This is the lower half of the dry box in a pool robot. Datum: midpoint of the line through both drive shafts; X sideways, Y rearward, Z up.

- Two gearmotors, 37 mm across and 80 long, their cans centred at Z 7. Mounting faces at X ±116.3, with a 12 × 6 mm pilot on the shaft line and four M3 holes on a 31 mm circle round the can's axis, at 0, 60, 120 and 180°. The 6 mm shafts go out into water; couplings begin at X ±129.2.
- Lithium pack, 115 × 68 × 40 mm, centred at Y −54, with a board above it on a tray. The tray's four legs are screwed down at X ±68, Y −77 and −31, their undersides at Z −10.5.
- Silica gel bag, 40 × 9.6 × 30 mm, upright on the floor at X 80, Y 45.
- Pump motor, 50 mm across, hanging in at Y 40 down to Z −14.
- A separate cover closes the top at Z 43.5.
- Hull supports at X ±112, Y −83 and X ±106, Y 43, tops at Z −36. Each has a slot for a foot, 8.3 mm wide, with its floor at Z −37.5, and takes a screw from below.
- Under the floor, two gear housings, 43 × 39 mm, centred at X ±77.5, Y −44, with spindles that end at Z −27; and ballast in front of Y −85, up to Z −29.5.
- Hull columns, 17 mm, at X ±128, Y −99 and 81.
- Water at 0.3 bar outside; 20,000 a year.

Lithium cells call for a flame-retardant plastic, and the pressure for a tough one, so I mould the box in PC-ABS V0. It is 242 × 166 mm and 69 mm high, with 3.5 mm walls.

Water presses on the floor with about 1.2 kN. Four ribs 12 mm deep run across underneath, crossed by three shallower ones. The outermost deep rib carries a 51 mm strip and sees about 30 MPa as a simple beam.

Each shaft leaves through a boss that seats a 6 × 14 × 5 lip seal. It ends at X 128.5, short of the coupling. The seal's seat and the motor's pilot hole share one axis, and two slides form these bosses and the screw holes. Ribs inside give each gearbox a flat seat.

The flange reaches out 12 mm and is notched round the hull's columns. Its groove, 4 × 2.3 mm, takes a 3 mm cord, and all twenty cover screws lie outside the cord, so none of them can leak inward. The eight motor screws do pierce the wall, and need O-rings under their heads. Four feet carry the box on the hull.

The part in build123d (millimetres):

```python
"""Motor box. The brief's datum lies at (0, -57, 91.5) here; the axes point the same way."""

import math
from build123d import *

UP, DOWN = (0, 0, 1), (0, 0, -1)
SIDES = {1: "left", -1: "right"}
DRAFT = 1.0
COVE, ROOT = 1.5, 0.8  # radii of the inside corners between walls and at the roots of ribs
PILOT = 2.8
BOSS_D = 8.0
SIDE = 145.0
SEAM = 114.0
COLUMN_X, COLUMNS, WELL_D, COLUMN_WALL = 128.0, [(-156.0, 152.0), (24.0, 166.0), (141.0, SEAM)], 11.5, 2.4  # y and top of the hull's columns; the last pair stands behind the box
TOWERS, TOWER_TOP = [(-112, -140), (112, -140), (-106, -14), (106, -14)], 54.0
AXLE_Y = 105.0
AXLE_Z = 91.5
MODULE = 1.5
RING_TEETH = 48
DRIVE_TEETH = 16
MOTOR_Y = -AXLE_Y + MODULE * (RING_TEETH + DRIVE_TEETH) / 2
BOX, BOX_Y, BOX_Z, BOX_WALL = (242.0, 166.0, 16.0), -68.0, (66.0, 135.0), 3.5
FLANGE = 12.0
FLANGE_T = 4.0
BOX_SCREWS = [(x, BOX_Y + k * (BOX[1] / 2 + 7.5)) for x in range(-100, 101, 40) for k in (-1, 1)]
BOX_SCREWS += [(k * (BOX[0] / 2 + 7.5), BOX_Y + y) for y in (-66, -28, 28, 66) for k in (-1, 1)]
MOTOR_FACE, MOTOR_SEAT, MOTOR_OFFSET, MOTOR_PCD = 116.3, 120.1, 7.0, 31.0
MOTOR_HOLES = [(MOTOR_PCD / 2 * math.cos(a), MOTOR_OFFSET + MOTOR_PCD / 2 * math.sin(a)) for a in map(math.radians, (0, 60, 120, 180))]
PACK = (115.0, 68.0, 40.0)
PACK_Y = -111.0
TRAY_LEGS = [(x, PACK_Y + y) for x in (-68, 68) for y in (-23, 23)]
TRAY_FOOT = 81.0
DESICCANT_AT = (80.0, -12.0)


def tan(degrees):
    return math.tan(math.radians(degrees))


def outline(points):
    """A flat face through corners, with its normal up."""
    face = Face(Wire.make_polygon(points))
    return face if face.normal_at().Z > 0 else Face(Wire.make_polygon(points[::-1]))


def rounded(w, l, r, grow=0.0, at=(0, 0)):
    with BuildSketch() as sketch:
        with Locations(at):
            RectangleRounded(w + 2 * grow, l + 2 * grow, r + grow)
    return sketch.face()


def prism(face, root, tip, draft=DRAFT):
    """The face, drawn from height root to height tip; it narrows on the way."""
    way = Vector(0, 0, abs(tip - root))
    solid = Solid.extrude_taper(face, way, draft) if draft else Solid.extrude(face, way)
    return Pos(0, 0, root) * (solid if tip > root else solid.mirror(Plane.XY))


def slab(xs, ys, zs):
    return Solid.make_box(*(abs(b - a) for a, b in (xs, ys, zs)), Plane((min(xs), min(ys), min(zs))))


def rib(xs, ys, root, tip, draft=0.6):
    (x0, x1), (y0, y1) = sorted(xs), sorted(ys)
    return prism(outline([(x0, y0), (x1, y0), (x1, y1), (x0, y1)]), root, tip, draft)


def turned(profile, at=(0, 0, 0), axis=UP):
    """A solid of revolution through (radius, height) corners."""
    return Plane(at, z_dir=axis).location * Solid.revolve(Face(Wire.make_polygon([(r, 0, z) for r, z in profile])), 360, Axis.Z)


def peg(at, axis, d, length, draft=0.6):
    return turned([(0, 0), (d / 2, 0), (d / 2 - length * tan(draft), length), (0, length)], at, axis)


def post(at, axis, d, length, draft=0.6):
    """A boss that is d across at its tip, at, and reaches back against the axis."""
    return peg(at, -Vector(axis), d, length, -draft)


def bore(at, axis, d, depth, lead=0.4, draft=0.0):
    """A hole with a lead-in."""
    return turned([(0, 0), (d / 2 + lead, 0), (d / 2, lead), (d / 2 - depth * tan(draft), depth), (0, depth)], at, axis)


def pilot(at, axis, depth, d=PILOT):
    return bore(at, axis, d + 0.1, depth, draft=0.6)


def beside(side, y=0.0, z=AXLE_Z, turn=0.0, out=0.0):
    """A place on the hull's side: z points outward and y up."""
    return Plane((side * (SIDE + out), y, z), x_dir=(0, side, 0), z_dir=(side, 0, 0)).location * Rot(0, 0, turn)


def at_height(edges, z):
    return edges.filter_by_position(Axis.Z, z - 0.01, z + 0.01)


def box_plan(grow):
    return rounded(*BOX, grow, (0, BOX_Y))


def at_motor(side, x):
    return beside(side, MOTOR_Y, out=x - SIDE)


def box_side_holes(side):
    """The gearbox's pilot, the seat of a 6 x 14 x 5 shaft seal, and four spot-faced holes."""
    place = at_motor(side, MOTOR_FACE)
    holes = [turned([(0, -1), (6.05, -1), (6.05, 6.5), (7, 6.5), (7, 11.6), (7.5, 12.2), (0, 12.2)])]
    holes += [turned([(0, -1), (1.6, -1), (1.6, MOTOR_SEAT - MOTOR_FACE), (3.6, MOTOR_SEAT - MOTOR_FACE), (3.6, 6), (0, 6)], (x, y, 0)) for x, y in MOTOR_HOLES]
    return [place * hole for hole in holes]


def flange_notches(end, way):
    """Room at the corners for the hull's columns."""
    return [peg((s * COLUMN_X, y, end), way, WELL_D + 2 * COLUMN_WALL + 2.8, FLANGE_T, DRAFT) for s in SIDES for y, _ in COLUMNS[:-1]]


(bottom, top), floor = BOX_Z, BOX_Z[0] + BOX_WALL
with BuildPart() as box:
    add(prism(box_plan(0), top - FLANGE_T, bottom))
    fillet(box.edges().group_by(Axis.Z)[0], 4)
    under_flange = box.edges().group_by(Axis.Z)[-1]
    add(prism(box_plan(FLANGE), top, top - FLANGE_T))
    fillet(under_flange, COVE)
    add([prism(box_plan(-BOX_WALL), top, floor), *flange_notches(top - FLANGE_T, UP)], mode=Mode.SUBTRACT)
    fillet(at_height(box.edges(), floor), COVE)
    add(prism(box_plan(2.5), top, top - 2.3, 0) - prism(box_plan(-1.5), top, top - 2.3, 0), mode=Mode.SUBTRACT)
    fillet(at_height(box.edges(), top - 2.3), 0.5)
    # Outside: screw bosses, feet, ribs against the water's pressure, and the seals' bosses
    add([post((x, y, top - 11.5), DOWN, BOSS_D - 0.5, 8) for x, y in BOX_SCREWS])
    add([post((x, y, TOWER_TOP), DOWN, BOSS_D, bottom - TOWER_TOP + 1) for x, y in TOWERS])
    add([rib((-96, 96), (y - 1.1, y + 1.1), bottom + 1, bottom - 6) for y in (-64, -38, -14)] + [rib((x - 1.3, x + 1.3), (-141, 10), bottom + 1, bottom - 12) for x in range(-45, 46, 30)])
    fillet(at_height(box.edges(Select.NEW), bottom), ROOT)
    add([at_motor(s, MOTOR_FACE) * post((0, 0, 12.2), UP, 19.5, 10) for s in SIDES])
    fillet(box.edges(Select.NEW), ROOT)
    # Inside: the square ribs that each gearbox seats on, one on each side of every screw; the tray's bosses, the pack's cradle and the desiccant's clip
    add([at_motor(s, MOTOR_FACE) * slab((x - 1, x + 1), (floor - AXLE_Z, MOTOR_OFFSET + high), (0, 2))
         for s in SIDES for u, high in ((4.9, 17), (11.6, 16), (18.3, 4)) for x in (-u, u)])
    add([post((x, y, TRAY_FOOT), UP, BOSS_D, TRAY_FOOT - floor + 1) for x, y in TRAY_LEGS])
    cradle = [rib((s * (PACK[0] / 2 + 0.2), s * (PACK[0] / 2 + 2.4)), (PACK_Y - 15, PACK_Y + 15), floor - 1, floor + 12) for s in SIDES]
    cradle += [rib((x - 1.1, x + 1.1), (PACK_Y - PACK[1] / 2 - 3.5, PACK_Y - PACK[1] / 2 - 0.1), floor - 1, floor + 20) for x in (-35, 35)]
    add(cradle + [rib((-30, 30), (PACK_Y + PACK[1] / 2 + 0.2, PACK_Y + PACK[1] / 2 + 2.4), floor - 1, floor + 12)])
    x, y = DESICCANT_AT
    add([rib((x - 12, x + 12), (y + k * 4.6, y + k * 6.8), floor - 1, floor + 18) for k in (-1, 1)])
    holes = [pilot((x, y, top), DOWN, 9.8) for x, y in BOX_SCREWS] + [pilot((x, y, TOWER_TOP), UP, 11.5) for x, y in TOWERS]
    add(holes + [pilot((x, y, TRAY_FOOT), DOWN, 11.5) for x, y in TRAY_LEGS] + box_side_holes(1) + box_side_holes(-1), mode=Mode.SUBTRACT)

result = box.part
```
